Inside a pipe wrench, the moving jaw's shank rocks 3° each way in a tunnel, and this spring must push it back from the front stop and shield its threaded rear edge from a coil spring. Distances run forward along the shank's axis from the nut's thrust face: the shank is 27 mm over its threaded edges and 11 mm thick, slides through by 65 mm and rocks about a point at 3 mm; the tunnel's front wall is 17.1 mm off the axis at 48 mm; a recess in one side wall, 12 mm long and centred at 18.5 mm, reaches 8.5 mm from the middle plane; and the 8 mm coil presses with 23 N at 26 mm. About 10 N is wanted against the front wall, 45 mm from the pivot, in wet and grit, for 30,000 wrenches a year.

One strip can do both jobs: a plate with a tongue on the front edge, a strap round one side, and a pad behind for the coil. It is punched and bent from 0.8 mm spring steel in a progressive die and then stress relieved.

Plate and pad are 8 mm wide and 27.1 mm apart, so the shank slides between them. The tongue leaves the plate at 9° when free, and the front wall presses it in to about 7°. It tapers from 8 to 4 mm, which spreads the bending along its length.

A tongue bent to only 7° would miss the 10 N altogether: its tip would stop 0.1 mm short of the wall. The tongue bends by 0.6 mm under 10 N, and these 0.7 mm over its 22 mm are 1.8°. So it is bent to 9° when free, and the model shows it so. The strap gives a little too, so the last of the angle is set in the die by the force measured on a fitted spring.

At the front stop the tongue works much harder: 3° over 45 mm presses its tip in by 2.4 mm more. These 3 mm in all take about 50 N and put some 1,300 MPa on its root, where even hard strip can take a set. So the force must be measured after the shank has been rocked to that stop, and trial springs must show that the tongue lasts there.

The strap is 9 mm wide and sits in the recess, which keeps the spring from travelling with the shank. Its edge toward the tongue runs into plate and pad with 3 mm radii, because it flexes there. Its other edge runs into the pad with a 1 mm radius, because a crack could start in a square corner there. There is just room for this radius before the pad's flare begins. Bends have a 3.2 mm inside radius, four times the thickness, so that the hard strip doesn't crack.

The pad's ends flare outward at 35°. The front flare rises about 2 mm, the depth of the thread, and leads the shank in.

The model, in CadQuery:

```python
"""Leaf spring. A plate on the shank's front edge with a tapered tongue, and a strap round to a flared pad for the coil.

Drawn free; in the tunnel, the front wall presses the tongue in to about 7 degrees. The origin is on the shank's axis at the
nut's thrust face; x runs backward, so places forward of that face have a negative x. The shank's front edge is on the -y side.
"""

import math

import cadquery as cq

THREAD_D = 27
STRIP, STRIP_R, GUIDE_Y = 0.8, 3.2, THREAD_D / 2 + 0.05
PLATE_W, STRAP_X, STRAP_ROOT, PAD_X = 8, (-23, -14), 3, (-31, -13)
PAD_FLARES, PAD_ANGLE = (4.8, 3.2), 35  # lead-ins; the one toward the mouth rises by the thread's depth
PAD_ROOT = 1  # where the strap's rear edge meets the pad; it ends where the pad's flare begins
TONGUE_X, TONGUE_L, TONGUE_TIP, TONGUE_ANGLE = STRAP_X[0] - STRAP_ROOT, 22, 4, 9  # the angle when free

y, r, half = GUIDE_Y + STRIP / 2, STRIP_R + STRIP / 2, PLATE_W / 2


def flat(x0, x1, side):
    """Flat strip from x0 to x1, on the +y or -y side."""
    return cq.Workplane("XY").center((x0 + x1) / 2, side * y).rect(x1 - x0, STRIP).extrude(half, both=True)


def flare(x, side, way, length, angle):
    """Strip that leaves a flat one at x, bends outward by the angle and runs on straight."""
    bend = math.radians(angle)
    straight = length - r * bend
    near, far = r + STRIP / 2, r - STRIP / 2

    def point(radius, a, run=0):
        return (
            x + way * (radius * math.sin(a) + run * math.cos(a)),
            side * (y + r - radius * math.cos(a) + run * math.sin(a)),
        )

    return (
        cq.Workplane("XY")
        .moveTo(*point(near, 0))
        .threePointArc(point(near, bend / 2), point(near, bend))
        .lineTo(*point(near, bend, straight))
        .lineTo(*point(far, bend, straight))
        .lineTo(*point(far, bend))
        .threePointArc(point(far, bend / 2), point(far, 0))
        .close()
        .extrude(half, both=True)
    )


def strap_block(offset):
    """Block with round lower edges, its sides offset from the middle of the strap."""
    depth = half + r + offset
    return (
        cq.Workplane("YZ", origin=(TONGUE_X, 0, 0))
        .center(0, -depth / 2)
        .rect(2 * (y + offset), depth)
        .extrude(STRAP_X[1] + PAD_ROOT - TONGUE_X)
        .edges("|X and <Z")
        .fillet(r + offset)
    )


# plate and tongue
leaf = flat(TONGUE_X, STRAP_X[1], -1).union(flare(TONGUE_X, -1, -1, TONGUE_L, TONGUE_ANGLE))

# taper of the tongue
taper = (
    cq.Workplane("XZ")
    .polyline([(TONGUE_X - 1, half), (TONGUE_X - TONGUE_L, half), (TONGUE_X - TONGUE_L, TONGUE_TIP / 2)])
    .close()
    .extrude(2 * y)
)
leaf = leaf.cut(taper).cut(taper.mirror("XY"))

# strap
leaf = leaf.union(strap_block(STRIP / 2).cut(strap_block(-STRIP / 2)))

# its edge runs into plate and pad with round roots
roots = (
    cq.Workplane("XZ")
    .center(STRAP_X[0] - PLATE_W / 2, -half - PLATE_W / 2)
    .rect(PLATE_W, PLATE_W)
    .extrude(2 * y, both=True)
    .edges("|Y")
    .fillet(STRAP_ROOT)
)
leaf = leaf.cut(roots)

# its rear edge is flush with the plate's end, and runs into the pad with a smaller root
pad_root = (
    cq.Workplane("XZ")
    .center(STRAP_X[1] + PLATE_W / 2, -half - PLATE_W / 2)
    .rect(PLATE_W, PLATE_W)
    .extrude(2 * y, both=True)
    .edges("|Y")
    .fillet(PAD_ROOT)
)
plate_end = cq.Workplane("XY").center(STRAP_X[1] + PLATE_W / 2, -y).rect(PLATE_W, 2 * y).extrude(2 * y, both=True)
leaf = leaf.cut(pad_root).cut(plate_end)

# pad
pad = flat(*PAD_X, 1)
for x, length, way in zip(PAD_X, PAD_FLARES, (-1, 1)):
    pad = pad.union(flare(x, 1, way, length, PAD_ANGLE))

result = leaf.union(pad)
```
